- Outer half of a toy robot's boot, which houses the drive.
- Datum: floor under the ankle; x rearward, y up, z outward from the joint plane.
- Gear case: 7.6 mm studs at (−33, 14.8) and (7.5, 31), ending at z = 20. Its foot lies in the sole from x = 2.1 to 27.1, out to z = 16.7.
- Motor: axis at (−16.8, 19), end at z = 21.5; must not slide out. Its lead, two 1 mm cores, is gripped between the boot's halves at (−7, 36.1).
- Wheel: 26 mm, centre (17.5, 13), z = 17.4 to 23.4. No finger may get in.
- Front roller: 12 mm across, 12 mm wide, on a 2 mm pin 20 mm long at (−43.5, 6).
- Shin: neck from x = −12 to 17, out to z = 16; flange 2.5 mm wider, from y = 39.3 to 41.2.
- Instep strap: 6 × 4 mm peg at (−29, 43), tilted 52°; its side wing has a 2.7 mm window.
- Ankle badge: 20.2 mm, 3.9 mm peg, at (6, 17).
- Inner half: three 2.6 × 8 mm screws at (−55.2, 11.6), (−13.5, 34.5) and (23, 32.5), whose heads bear 2.8 mm from the joint plane.
- Must catch the robot if it rears. 20 N on the toe.
- 100,000 a year.

Shafts and studs all run across the boot, so a half shell can hold each by its end and closing the boot fixes the lot. Two sockets take the gear case's studs with 0.1 mm of play. A boss holds the roller's pin, and a rib stands 0.1 mm from the motor's end.

The sole lies 2 mm above the floor. Its wheel opening is 20.6 mm long, too close round the tyre for a finger. Between the wheels it runs on to 26.4 mm, and there the gear case's foot fills it. Under the heel a skid ends 0.5 mm up and 17 mm behind the axle, so the robot leans back less than 2° before it touches.

The top wall closes over the shin's flange. On the side, a lug stands 0.65 mm into the strap's window and snaps there; a round recess takes the badge.

ABS, injection moulded, 1.5 mm thick, is stiff enough for these seats and tough enough for kicks. The toe's raised tab is cored from the joint plane to the same 1.5 mm: solid, it would make the toe up to 5.6 mm thick, which would sink, and cool some 14 times as slowly as the walls. Two ribs 0.9 mm thick tie the toe's screw boss to the tab; with a block in their place the toe would be 8 mm thick there and cool more slowly still. The screw bosses are here and the heads are in the other half, so the outside shows none.

The model, in CadQuery:

```python
"""Left boot outer."""

import math
import cadquery as cq

WALL = 1.5  # shells of head, torso and limbs
DRAFT = 2.5  # outer walls at the parting, degrees
WEB = 0.9
RIB_DRAFT = 0.6
BOOT_TOP = 43
PILOT, BOSS = 2.1, 5.2
SPIGOT = 1.2  # the boss enters its mate so far
PIN_D = 2
ANKLE_NECK = (-12, 17, 16)  # the shin's foot, trapped in the boot: front, rear, half width
LEAD_GRIP = (-7, 36.1, 1.8)  # a rib of each boot half pinches the motor lead: place and hole
SOLE_Y, BAND_Y = 2, 9
SOLE = [(-61.5, 0), (-59.8, 13.8), (-52.5, 24), (-37, 29.6), (-15, 31.6), (8, 31.8), (27.2, 30.3), (34.7, 20.5), (35.6, 0)]
SKID, SKID_W = [(30.6, SOLE_Y + 0.6), (33, 0.5), (34.4, 0.5), (35, SOLE_Y + 0.6)], 9  # under the heel, it catches the robot when it rears
BAND_TOP = ((-58, 16, 0), (-0.16, 1, 0.04))
TOE_CAP = [(6, [(-58.6, 0), (-57, 12.6), (-50, 21.8), (-37, 26.7), (-20, 28.2), (-7, 22), (-3, 0)]),
           (19, [(-57.4, 0), (-55.8, 12.3), (-49, 21.2), (-36.5, 26), (-20, 27.5), (-7, 21.5), (-3, 0)]),
           (29, [(-52.4, 0), (-51, 10.8), (-45, 18.5), (-34.5, 23), (-20, 24.4), (-7, 19.5), (-3, 0)]),
           (40, [(-38, 0), (-37, 6.5), (-33.5, 11.5), (-27, 15), (-18, 16.5), (-8, 13), (-5, 0)])]
INSTEP = ((-52, 29.5, 0), (-0.27, 1, 0.1))
ANKLE = [(6.5, [(-34, 0), (-30, 16), (-17, 27), (5, 29.3), (25, 28), (32.1, 19), (33, 0)]),
         (25, [(-31, 0), (-27, 15.5), (-15, 26.2), (5, 28.9), (24.6, 27.4), (31.5, 18.5), (32.5, 0)]),
         (BOOT_TOP - 0.05, [(-22, 0), (-19, 13.5), (-10, 23.3), (4, 27), (17.5, 23.6), (24.6, 14.5), (26.8, 0)])]
TONGUE = [(-52.5, 0), (-51, 6), (-46, 10), (-38, 11.3), (-22.5, 11.4), (-22, 0)]
TONGUE_ROOM = [(-51, 0), (-50, 6), (-45, 9.4), (-27, 10), (-26.5, 0)]  # the wall follows it inside
TOE_TAB = [(SOLE_Y + 0.3, [(-63.6, 0), (-62.8, 8.5), (-55, 9.3), (-54.6, 0)]), (17.5, [(-61.6, 0), (-59.4, 13), (-52, 13.8), (-51.5, 0)]),
           (19.3, [(-58.6, 0), (-56.8, 12), (-52, 12.6), (-51.5, 0)])]
TOE_ROOM = [(3.8, [(-62, -1), (-61, 7.5), (-56, 8), (-56, -1)]), (16.6, [(-60.3, -1), (-58.2, 11.3), (-53, 11.8), (-53, -1)]),
            (17.8, [(-58.3, -1), (-56.5, 10.8), (-53, 11), (-53, -1)])]  # cores the tab to the thickness of the walls
ANKLE_AT, ANKLE_RING, ANKLE_DISC = (6, 17), (14.2, 33.3), (10.2, 31.4)  # radius, height
BOOT_SCREWS = [(-55.2, 11.6, 14.5, 165), (-13.5, 34.5, 21, None), (23, 32.5, 21, 15)]
STRAP_AT, STRAP_TILT = (-29, 43), 52
STRAP_PEG = (6, 4, 9.5)
STRAP_CATCH = (27.6, -2.8, -18.5, -13)  # a window in each wing, under the insert, clicks over a lug of the boot: inner face, middle, from, to
MODULE = 0.5
PINION_TEETH = 10
WHEEL_TEETH = 36
CENTRES = MODULE * (PINION_TEETH + WHEEL_TEETH) / 2 + 0.1
AXLE_X = 17.5
TYRE_D = 26
TYRE_W = 6
WHEEL_Z = 17.4
TRAIN_TILT = 10
LID_Z = -15.2
LID = 1.5
CHAMBER = 10.2
MOUNTS, MOUNT_D, MOUNT_Z = [(-50.5, 1.8), (-10, 18)], 7.6, 20  # from the axle
CASE = [(9.9, -11.2), (11.4, -5), (11.4, 5), (5, 11.4), (-5.5, 13.5), (-5.3, 20), (-8, 22.7), (-12.2, 22.7), (-17, 16.4), (-45, 17), (-47, 7.6), (-53, 6), (-55.2, 3.4),
        (-55.2, 0), (-52.8, -2.7), (-46.5, -3.4), (-16, -8.9), (-15.7, -11.2)]
MOTOR_L = 25
MOTOR_Z = LID_Z + CHAMBER + LID
IDLER_X = -43.5
IDLER_D = 12
IDLER_W = 12
IDLER_PIN_L = 20


def normals(points):
    """The inward normal of each side of a closed outline."""
    sides = list(zip(points, [*points[1:], points[0]]))
    way = math.copysign(1, sum(a[0] * b[1] - b[0] * a[1] for a, b in sides))
    return [(way * (a[1] - b[1]) / math.dist(a, b), way * (b[0] - a[0]) / math.dist(a, b)) for a, b in sides]


def inset(points, gap):
    """A closed outline with its sides moved inward, all by one gap or each by its own."""
    ways, gaps, out = normals(points), gap if isinstance(gap, list) else [gap] * len(points), []
    for i, (u, v) in enumerate(points):
        here, before = cq.Vector(*ways[i]), cq.Vector(*ways[i - 1])
        mean, skew = (here + before) / 2, (here - before) / 2
        move = mean * ((gaps[i] + gaps[i - 1]) / 2 / mean.dot(mean)) + skew * ((gaps[i] - gaps[i - 1]) / 2 / (skew.dot(skew) + 0.02))
        out.append((u + move.x, v + move.y))
    return out


def outline(points, corners=None, rise=None):
    """A closed wire: straight between neighbouring corners, curved through the points between. rise: the way in which curves leave the first and the last point."""
    points, count = [cq.Vector(p) for p in points], len(points)
    corners, edges = list(range(count)) if corners is None else sorted(c % count for c in corners), []
    for a, b in zip(corners, [*corners[1:], corners[0] + count]):
        run = [points[i % count] for i in range(a, b + 1)]
        if len(run) == 2:
            edges.append(cq.Edge.makeLine(*run))
            continue
        start = rise[0] * (run[1] - run[0]).Length if rise and a == 0 else (run[1] * 4 - run[0] * 3 - run[2]) / 2
        end = rise[1] * -(run[-1] - run[-2]).Length if rise and b == count - 1 else (run[-1] * 3 - run[-2] * 4 + run[-3]) / 2
        edges.append(cq.Edge.makeSpline(run, tangents=[start, end], parameters=list(range(len(run))), scale=False))
    return cq.Wire.assembleEdges(edges)


def hull(rows, wall=0.0, corners=None, ruled=False, end_draft=DRAFT):
    """A loft along y through rows of (place, outline). The outlines stand on the parting and the ends take draft.
    With wall it is the room inside (or, if negative, a skin above) and runs on past the parting."""
    places, shapes = [h for h, _ in rows], [list(p) for _, p in rows]
    slope, last = math.tan(math.radians(DRAFT)), len(rows) - 1
    if wall:
        for k, (_, points) in enumerate(rows):
            (h0, p0), (h1, p1), count = rows[max(k - 1, 0)], rows[min(k + 1, last)], len(points)
            drift = [sum(n[c] * (p1[j][c] - p0[j][c]) for c in (0, 1) for j in (i, (i + 1) % count)) / 2 / (h1 - h0) for i, n in enumerate(normals(points))]
            gaps = [wall * math.hypot(1, d) for d in drift]
            shapes[k] = inset(points, [*gaps[:-1], 0])
            for i in (0, -1):
                shapes[k][i] = (shapes[k][i][0], -float(wall > 0))
        for k, near, inward in ((0, 1, 1), (last, last - 1, -1)):
            share = wall / abs(places[near] - places[k])
            shapes[k] = [(a[0] + (b[0] - a[0]) * share, a[1] + (b[1] - a[1]) * share) for a, b in zip(shapes[k], shapes[near])]
            places[k] += inward * wall
    wires = []
    for k, (h, points) in enumerate(zip(places, shapes)):
        tilt = math.tan(math.radians(end_draft)) * ((k == 0) - (k == last))
        toward = math.copysign(slope, points[-1][0] - points[0][0])
        rise = [cq.Vector(s * toward, tilt, 1) for s in (1, -1)]
        wires.append(outline([(u, h + tilt * v, v) for u, v in points], corners, rise))
    return cq.Solid.makeLoft(wires, ruled)


def trim(shape, wall, facet):
    """The shape less all that lies beyond a facet (a point, the outward normal), which wall moves inward."""
    point, normal = (cq.Vector(v) for v in facet)
    plane = cq.Plane(origin=point - normal.normalized() * wall, normal=normal)
    return cq.Workplane(obj=shape).cut(cq.Workplane(plane).rect(300, 300).extrude(100))


def pad(points, z0, z1, draft=1.0, at=None):
    """A prism that narrows toward +z by draft (widens, if negative), with its outline true at z = at."""
    at = z0 if at is None else at
    return cq.Solid.makeLoft([outline([(*p, z) for p in inset(points, (z - at) * math.tan(math.radians(draft)))]) for z in (z0, z1)], True)


def box(x0, x1, y0, y1):
    """The outline of a rectangle."""
    return [(x0, y0), (x1, y0), (x1, y1), (x0, y1)]


def rib(x0, x1, y0, y1, tip=-3.0, root=42.0):
    """A rib that stands from a shell's wall toward the parting."""
    return pad(box(x0, x1, y0, y1), tip, root, -RIB_DRAFT, max(tip, 0))


def post(x, y, d, z0, z1, draft=0.0):
    """A round post or pin of diameter d at z0 that narrows toward z1 by draft (widens, if negative)."""
    height, start, way = abs(z1 - z0), cq.Vector(x, y, z0), cq.Vector(0, 0, math.copysign(1, z1 - z0))
    if not draft:
        return cq.Solid.makeCylinder(d / 2, height, start, way)
    return cq.Solid.makeCone(d / 2, d / 2 - height * math.tan(math.radians(draft)), height, start, way)


def pilot(x, y, z0, z1):
    """The hole for a thread-forming screw that enters at z0."""
    return post(x, y, PILOT + 0.08, z0 - math.copysign(0.5, z1 - z0), z1, RIB_DRAFT)


def toe_cap(wall=0.0):
    return trim(hull(TOE_CAP, wall, (0, -1)), wall, INSTEP)


def ankle(wall=0.0):
    return hull(ANKLE, wall, (0, -1), end_draft=0.7)


def tongue():
    rows = [(25, [(x - 1.5, z * 1.2) for x, z in TONGUE]), (45, [(x + 1, z * 0.85) for x, z in TONGUE])]
    return toe_cap(-1.5).intersect(hull(rows, corners=(0, 4, 5), ruled=True))


def welt(top, step, wall=0.0):
    """A band round the boot, from the sole up to top, that stands step inside the sole's outline."""
    rows = [(y, inset(SOLE, [gap] * (len(SOLE) - 1) + [0])) for y, gap in ((SOLE_Y + (0.4 if step and not wall else 0), step), (top, step + (top - SOLE_Y) / 25))]
    return hull([(y, [(p[0][0], 0), *p[1:-1], (p[-1][0], 0)]) for y, p in rows], wall, (0, -1), ruled=True, end_draft=0.7)


def boot_skin():
    r, z = ANKLE_RING
    ring = (
        cq.Workplane("XZ", origin=(*ANKLE_AT, 0))
        .polyline([(0, 24), (r + 0.2, 24), (r, z - 1.6), (r - 1.8, z), (ANKLE_DISC[0] + 0.2, z), (ANKLE_DISC[0] + 0.1, ANKLE_DISC[1]), (0, ANKLE_DISC[1])])
        .close()
        .revolve(360, (0, 0, 0), (0, 1, 0))
    )
    return (
        cq.Workplane(obj=welt(BAND_Y, 0))
        .union(trim(welt(32, 1.1), 0, BAND_TOP))
        .union(toe_cap())
        .union(ankle())
        .union(tongue())
        .union(hull(TOE_TAB, ruled=True))
        .union(ring)
        .cut(post(*ANKLE_AT, 2 * (ANKLE_DISC[0] + 0.05), ANKLE_DISC[1], z + 1))
    )


def train(k):
    """The centre of the k-th shaft of the gear train, from the axle."""
    return -k * CENTRES * math.cos(math.radians(TRAIN_TILT)), k * CENTRES * math.sin(math.radians(TRAIN_TILT))


x0, x1, half = ANKLE_NECK
axle, idler = cq.Location((AXLE_X, TYRE_D / 2, 0)), (IDLER_X, IDLER_D / 2)
width, length, deep = STRAP_PEG
wing, middle, low, high = STRAP_CATCH
instep = cq.Location((*STRAP_AT, 0), (0, 0, 1), STRAP_TILT)

lug = [(21, box(middle - 1.25, middle + 1.25, low, high + 2)), (wing + 0.65, box(middle - 1.1, middle + 1.1, low + 0.1, low + 1.4))]
lug = cq.Solid.makeLoft([outline([(*p, z) for p in points]) for z, points in lug], True)
skin = boot_skin().union(pad(SKID, 0, SKID_W, 1)).union(lug.moved(instep))

tongue_room = hull([(25, TONGUE_ROOM), (45, [(x + 1, z * 0.7) for x, z in TONGUE_ROOM])], ruled=True)
hollow = (
    cq.Workplane(obj=welt(BAND_Y, 0, WALL))
    .union(trim(welt(32, 1.1, WALL), WALL, BAND_TOP))
    .union(toe_cap(WALL))
    .union(hull(TOE_ROOM, ruled=True))
    .union(toe_cap().intersect(tongue_room))
    .union(ankle(WALL))
    .union(post(*ANKLE_AT, 2 * (ANKLE_RING[0] - WALL), ANKLE_DISC[1] - WALL, 20, -1))
)
for x, y in MOUNTS:  # sockets of the gear case
    hollow = hollow.cut(post(x, y, MOUNT_D + 2.8, MOUNT_Z - 2.8, 35, -1).moved(axle))
hollow = (
    hollow.cut(post(*idler, 4.2, IDLER_W / 2 + 0.3, 35, -RIB_DRAFT))
    .cut(rib(IDLER_X - 1.7, IDLER_X + 1.7, 0, idler[1] - 0.5, IDLER_W / 2 + 0.3))
    .cut(post(*ANKLE_AT, 7, 28.4, 35, -2))
    .cut(rib(-4, 4, -6.2, -4.6, MOTOR_Z + MOTOR_L + 0.1).moved(axle * cq.Location((*train(3), 0))))  # keeps the motor in its cradle
    .cut(rib(0, 10, -WEB / 2, WEB / 2).moved(cq.Location((*BOOT_SCREWS[0][:2], 0), (0, 0, 1), 110)))  # with the screw's own web it ties the toe's boss to the tab
)
x, y, hole = LEAD_GRIP
lead = cq.Workplane("XZ", origin=(x, y, 0)).circle(hole / 2).extrude(2, both=True)
hollow = hollow.cut(cq.Workplane(obj=rib(x - 5, x + 2.4, y - 0.6, y + 0.6)).cut(lead))
for x, y in MOUNTS:
    hollow = hollow.union(post(x, y, MOUNT_D + 0.1, MOUNT_Z + 0.05, MOUNT_Z - 4, -2).moved(axle))
    hollow = hollow.union(post(x, y, MOUNT_D - 1.6, MOUNT_Z - 1, MOUNT_Z + 5.8, 2).moved(axle))
hollow = (
    hollow.union(post(*idler, PIN_D + 0.1, IDLER_PIN_L / 2 + 0.2, 0))
    .union(post(*ANKLE_AT, 4, 25, 32))
    .union(pad(box(AXLE_X - 10.3, AXLE_X + 10.3, 0, 6), -1, WHEEL_Z + TYRE_W + 0.8, RIB_DRAFT, 24))  # for the wheels, too close for a finger
    .union(pad(box(AXLE_X + CASE[-1][0] - 0.4, AXLE_X, 0, 6), -1, WHEEL_Z, RIB_DRAFT, WHEEL_Z))  # for the gear case
    .union(pad(box(IDLER_X - IDLER_D / 2 - 0.3, IDLER_X + IDLER_D / 2 + 0.3, 0, 6), -1, IDLER_W / 2 + 0.3, RIB_DRAFT, 7))
    .union(pad(box(x0 - 0.2, x1 + 0.2, BOOT_TOP - 3, BOOT_TOP + 1), -1, half + 0.1, RIB_DRAFT, half))
    .union(pad(box(-length / 2 - 0.1, length / 2 + 0.1, -deep - 1, 0), -1, width / 2 + 0.1, 0).moved(instep))
)

# screwed joints: bosses that enter the tubes of the other half
for x, y, _, tie in BOOT_SCREWS:
    skin = skin.union(post(x, y, BOSS - 0.2, 1, -SPIGOT, 2))
    hollow = hollow.cut(post(x, y, BOSS, -3, 45, -RIB_DRAFT))
    if tie is not None:
        hollow = hollow.cut(rib(0, 10, -WEB / 2, WEB / 2, -6).moved(cq.Location((x, y, 0), (0, 0, 1), tie)))
for x, y, depth, _ in BOOT_SCREWS:
    hollow = hollow.union(pilot(x, y, -SPIGOT, depth))

result = skin.cut(hollow)
```
